The upper half of a wrapping robot's mast guides a lift carriage on a profile rail. It fills the 897 mm between a joint flange and a head plate. Heights count from the flange, and distances forward from the rail's seat. The rail has M8 screws every 80 mm from 25 mm up, eleven in all. On the left, M8 screws hold a lift stop (670 mm up; 15 and 63 mm forward) and a fall arrester (756 and 874 mm up; 39 mm forward). On the right, two more clamp a chain tensioner (729 and 755 mm up; 35 mm forward). Moving chains leave 42 mm to the right of the rail's centreline and 37 mm to the left, where a lug on the carriage comes as near as 31 mm. The load is 230 N m of bending and 5.2 kN of chain pull downward, 50 mm right of the centreline. 200 a year.

The rail needs a straight, stiff seat, and three other units need side faces to screw to. A box section gives all of these in one piece: S235, 80 x 50 mm with an 8 mm wall, sawn to 897 mm and welded to its end plates. The standard hollow sections are 80 x 40 and 90 x 50 mm, so this one must be drawn to order: 12 kg each, about 2.5 t a year. It keeps 25 mm each side of the centreline, clear of both chains and the lug.

Strength is no issue: 230 N m on about 28 cm³ is 8 MPa, and the chain's 5.2 kN, pulling 50 mm to the side, adds about 15 MPa. The wall is thick for the threads. All seventeen M8 holes are tapped in it, since nobody can reach a nut inside.

Drawn tube and weld heat leave the face uneven, so 1 mm is milled off the rail's side after welding. The lower half is bolted on for that cut, so both seats are in one plane. The 7 mm left still hold five and a half turns.

The part in build123d (millimetres):

```python
"""Upper column. x is forward, y to the left, z up; the joint flange's face is at z = 1485, and the rail's seat at x = -15."""

from build123d import *

FORE = (1, 0, 0)
AFT = (-1, 0, 0)
LEFT = (0, 1, 0)
RIGHT = (0, -1, 0)
CUT = Mode.SUBTRACT


def grid(us, vs):
    return [(u, v) for u in us for v in vs]


PLATE = 10
TABLE_Z = 355
TABLE_TOP = TABLE_Z + PLATE
MAST_JOINT_Z = 1470
COLUMN_X, COLUMN_Y, COLUMN_WALL, COLUMN_R = (-16, 64), 25, 8, 10
RAIL_X = COLUMN_X[0] + 1  # the rail's seat, milled along both columns as they stand bolted and dowelled
FLANGE_T = 15
MAST_FOOT_T = 12
HEAD_Z = 2382
MAST_FOOT_Z = TABLE_TOP + MAST_FOOT_T
COLUMN_Z = {"lower": (MAST_FOOT_Z, MAST_JOINT_Z - FLANGE_T), "upper": (MAST_JOINT_Z + FLANGE_T, HEAD_Z)}
LEAD_CLIP_Z = (700, 1150)
LIFT = 1550
RAIL_PITCH = 80
RAIL_SCREW_Z = [MAST_JOINT_Z + RAIL_PITCH * (k + 0.5) for k in range(-13, 11)]
TROLLEY_Z = (397, 599)
STOP_H = 26
STOP_NOSE_H = 19
STOP_SCREW_X = (0, 48)
STOP_FACE = STOP_NOSE_H - STOP_H / 2  # from the screws
STOP_Z = {"lower": TROLLEY_Z[0] - STOP_FACE, "upper": TROLLEY_Z[1] + LIFT + STOP_FACE}
REEL = (24, 2300)
REEL_EARS = (-59, 59)
CHAIN_PITCH = 12.7
CHAIN_LINKS = 330
SPROCKET_TEETH = 15
CHAIN_X = 20
SPROCKET_Z = 300
CHAIN_SPAN = (CHAIN_LINKS - SPROCKET_TEETH) / 2 * CHAIN_PITCH
IDLER_Z = SPROCKET_Z + CHAIN_SPAN
TENSION_CLAMPS = (-60, -86)


def across(points, y):
    return [(x, y, z) for x, z in points]


def block(xs, ys, zs, mode=Mode.ADD):
    with Locations((sum(xs) / 2, sum(ys) / 2, sum(zs) / 2)):
        Box(abs(xs[1] - xs[0]), abs(ys[1] - ys[0]), abs(zs[1] - zs[0]), mode=mode)


def pegs(d, spots, way, length, mode=Mode.ADD):
    add([Solid.make_cylinder(d / 2, length, Plane(origin=spot, z_dir=way)) for spot in spots], mode=mode)


def drill(d, spots, way, depth):
    pegs(d, spots, way, depth, CUT)


which = "upper"

z0, z1 = COLUMN_Z[which]
with BuildPart() as tube:
    with BuildSketch(Plane.XY.offset(z0)):
        with Locations((sum(COLUMN_X) / 2, 0)):
            RectangleRounded(COLUMN_X[1] - COLUMN_X[0], 2 * COLUMN_Y, COLUMN_R)
        offset(amount=-COLUMN_WALL, mode=CUT)
    extrude(amount=z1 - z0)
    block((COLUMN_X[0], RAIL_X), (-COLUMN_Y, COLUMN_Y), (z0, z1), CUT)
    drill(8, [(COLUMN_X[0], 0, z) for z in RAIL_SCREW_Z if z0 < z < z1], FORE, COLUMN_WALL)
    drill(8, across(grid(STOP_SCREW_X, [STOP_Z[which]]), COLUMN_Y), RIGHT, COLUMN_WALL)
    if which == "lower":
        drill(4, [(COLUMN_X[1], 0, z) for z in LEAD_CLIP_Z], AFT, COLUMN_WALL)
    else:
        drill(8, [(CHAIN_X, -COLUMN_Y, IDLER_Z + z) for z in TENSION_CLAMPS], LEFT, COLUMN_WALL)
        drill(8, [(REEL[0], COLUMN_Y, REEL[1] + z) for z in REEL_EARS], RIGHT, COLUMN_WALL)

result = tube.part
```
